Inside each RJ45 jack of a patch panel, one part must hold eight contact springs while they are soldered and while a plug lifts them. From the middle of the mouth's floor at the front, the springs lie at 1.02 mm pitch; their free ends, 0.44 mm wide, rest 11.1 mm back, undersides at height 4.66, tops at 6.2 under a plug, and their 0.5 mm thick tails run straight back in two rows of four at 2.04 mm pitch, heights 11.7 (first at x = -4.59) and 13.1 (first at x = -1.53), with barbs 0.64 mm wide. The plug's nose reaches 10.49 mm; the board stands at 15 mm, with 1.3 mm holes at (±5.2, 7) and (0, 0.7); a housing with a pocket 12.05 x 14.15 mm, its floor at height -0.07, starting at 10.5 mm, is slid over afterwards. The plastic must be V-0, and 2.4 million are needed a year.

Solder heat reaches this part through the tails, and the springs lean on it for life, so I mould it in glass-filled PBT V0.

A 2 mm wall starts at 10.5 mm, just beyond the plug's nose. Eight holes, 0.5 x 0.54 mm, take the tails, whose 0.64 mm barbs bite 0.14 mm. Below them the wall thins to a 0.9 mm comb with slots 0.56 mm wide. The slots' floors, at 4.66 mm, carry the springs' ends and keep them preloaded, and their tops at 6.6 mm leave room for the lift.

Cheeks 1.3 mm thick and a sill reach back to the board. The space above the cheeks, where the tails cross to the board, is open. Three square crush pegs hold the insert in place meanwhile.

The outside is 0.12 mm a side smaller than the housing's pocket and has a 0.3 mm lead-in, so the housing slides on without disturbing the soldered joints.

The part in FreeCAD (millimetres):

```python
"""Contact insert. Its wall stands just beyond the plug's nose, and its cheeks and sill on the board."""

import FreeCAD as App
import Part
from FreeCAD import Vector
from math import cos, radians, sin, sqrt, tan

DRAFT = 0.5
MOUTH_W = 11.9
LEAD_IN = 0.3
JACK_W = 15.3
JACK_HIGH = 15.3
JACK_DEPTH = 15
JACK_WALL = 2
ROOM_HIGH = 14
PLUG_ROOM = 8.5
PEG_D = 1.5
PEG_L = 1.4
INSERT_WALL, INSERT_PLAY, CHEEK, CHEEK_TOP = 2, 0.12, 1.4, 10.6
INSERT_PEGS = [(-5.2, 7), (5.2, 7), (0, 0.7)]    # on cheeks and sill; they hold it in place while it is soldered
COMB_T, COMB_SLOT, COMB_TOP = 0.9, 0.56, 6.6
PINS, PIN_PITCH = 8, 1.02
SPRING_T = 0.5
SPRING_START = 7.7
SPRING_ANGLE = 20.5
SPRING_ARM = 8
LOW_TAIL = 11.7
HIGH_TAIL = 13.1
TAIL_HOLE = (0.5, 0.54)


def spaced(count, pitch):
    return [(i - (count - 1) / 2) * pitch for i in range(count)]


INSERT_Y = JACK_WALL + PLUG_ROOM
PIN_XS = spaced(PINS, PIN_PITCH)
JOG = {LOW_TAIL: -PIN_PITCH, HIGH_TAIL: PIN_PITCH}
TAILS = [(x + JOG[tail], tail) for x, tail in zip(PIN_XS, [LOW_TAIL, HIGH_TAIL] * (PINS // 2))]


def at_depth(y, corners):
    """Closed outline in the plane parallel to the panel's face, y behind it."""
    points = [Vector(x, y, z) for x, z in corners]
    return Part.makePolygon(points + points[:1])


def blocks(places, width, height, y, length):
    """Boxes centred on the places, from y towards the rear."""
    return [
        Part.makeBox(width, length, height, Vector(x - width / 2, y, z - height / 2))
        for x, z in places
    ]


def symmetric(half):
    """Corners of the +x half, followed by their mirror image."""
    return half + [(-x, z) for x, z in reversed(half)]


def band(width, low, high):
    return symmetric([(width / 2, low), (width / 2, high)])


ROOM_GROWTH = (INSERT_Y - JACK_WALL) * tan(radians(DRAFT))


def pegs(places):
    """Crush pegs that stand on a jack's rear face and enter the board."""
    side = PEG_D / sqrt(2)
    chamfered = []
    for peg in blocks(places, side, side, JACK_DEPTH, PEG_L):
        tip = max(peg.Faces, key=lambda face: face.CenterOfMass.y)
        chamfered.append(peg.makeChamfer(0.2, tip.Edges))
    return chamfered


COMB_FLOOR = SPRING_START - SPRING_ARM * sin(radians(SPRING_ANGLE)) - SPRING_T / 2 * cos(radians(SPRING_ANGLE))

inside = MOUTH_W - 2 * CHEEK


def rim(growth):
    """Corners of the insert's outline, grown from the nominal room."""
    return band(MOUTH_W + 2 * growth, -growth, ROOM_HIGH + growth)


def opening(growth):
    """Corners of the space between the cheeks and above them."""
    return symmetric([
        (inside / 2 + growth, CHEEK - growth),
        (inside / 2 + growth, CHEEK_TOP - growth),
        (JACK_W / 2 + growth, CHEEK_TOP - growth),
        (JACK_W / 2 + growth, JACK_HIGH + growth),
    ])


fit = ROOM_GROWTH - INSERT_PLAY
length = JACK_DEPTH - INSERT_Y - LEAD_IN
body = Part.makeLoft([
    at_depth(INSERT_Y + LEAD_IN, rim(fit)),
    at_depth(JACK_DEPTH, rim(fit - length * tan(radians(DRAFT)))),
], True, True)
# leads the housing on
lead = Part.makeLoft([
    at_depth(INSERT_Y, rim(fit - LEAD_IN)),
    at_depth(INSERT_Y + LEAD_IN, rim(fit)),
], True, True)
space = Part.makeLoft([
    at_depth(INSERT_Y + INSERT_WALL, opening(0)),
    at_depth(INSERT_Y + INSERT_WALL + JACK_DEPTH, opening(JACK_DEPTH * tan(radians(DRAFT)))),
], True, True)
comb = Part.Face(
    at_depth(INSERT_Y + COMB_T, band(inside, COMB_FLOOR, COMB_TOP))
).extrude(Vector(0, INSERT_WALL - COMB_T, 0))
slots = blocks(
    [(x, (COMB_FLOOR + COMB_TOP) / 2) for x in PIN_XS],
    COMB_SLOT, COMB_TOP - COMB_FLOOR, INSERT_Y, INSERT_WALL,
)
tail_holes = blocks(TAILS, *TAIL_HOLE, INSERT_Y, INSERT_WALL)

result = (
    body.fuse(lead)
    .cut(space)
    .cut(comb)
    .cut(Part.makeCompound(slots))
    .cut(Part.makeCompound(tail_holes))
    .fuse(pegs(INSERT_PEGS))
    .removeSplitter()
)
Part.show(result)
```
